- Purpose: in a compressor's outlet, gas whirls round this part, throws its oil at the wall and then leaves through the middle.
- Depths count from the mouth of the aluminium outlet port. The hose's spigot fills the bore down to 13 mm.
- A 14 mm bore from there to 19 mm can hold the part.
- Below lies the whirl chamber, 13 mm across at 19 and narrowing to 10.6 mm at 68.
- Two 5 mm gas inlets enter off centre at 25 and 32 mm. A 3 mm oil drain lies at 44.5 mm.
- Gas at 2.0 MPa and up to 130 °C, pulsing. The part must not work loose.
- One per compressor, 300,000 a year.

Gas must not pass straight from the inlets to the port, so the tube has to hang below both of them. It is 26 mm long and sits with its top at 14 mm, 1 mm clear of the spigot. Its lower end is then at 40 mm, 5.5 mm past the edge of the second inlet and still above the oil drain.

The tube is 9 mm outside and 7 mm inside. That leaves an annulus of 1.5 to 2 mm for the whirl and 38 mm² for the gas going out.

A collar 5 mm long holds it. It is 14.05 mm across, so 0.05 mm tight in the bore, and knurled to grip; its lower edge tapers to start the press. Aluminium 6061 expands with the port, so the fit stays when hot. The part is turned from drawn tube and tumbled to remove loose burrs.

CAD program (FreeCAD, mm):

```python
"""Separator tube. Z = 0 is its top end, 14 mm below the port's mouth; +Z points out of the port."""

import math

import FreeCAD as App
import Part
from FreeCAD import Vector

TIGHT = 0.05
WHIRL_D = 14
TUBE_L = 26

r = (WHIRL_D + TIGHT) / 2  # the collar is knurled

outline = Part.makePolygon([
    Vector(4.5, 0, -5 - 0.4),
    Vector(4.5, 0, -TUBE_L),
    Vector(3.5, 0, -TUBE_L),
    Vector(3.5, 0, 0),
    Vector(r, 0, 0),
    Vector(r, 0, -4.5),
    Vector(r - 0.3, 0, -5),
    Vector(4.5 + 0.4, 0, -5),
])
c = 0.4 * math.cos(math.radians(45))
arc = Part.Arc(
    Vector(4.5 + 0.4, 0, -5),
    Vector(4.5 + 0.4 - c, 0, -5 - 0.4 + c),
    Vector(4.5, 0, -5 - 0.4),
).toShape()

profile = Part.Face(Part.Wire(outline.Edges + [arc]))
result = profile.revolve(Vector(0, 0, 0), Vector(0, 0, 1), 360)

Part.show(result)
```
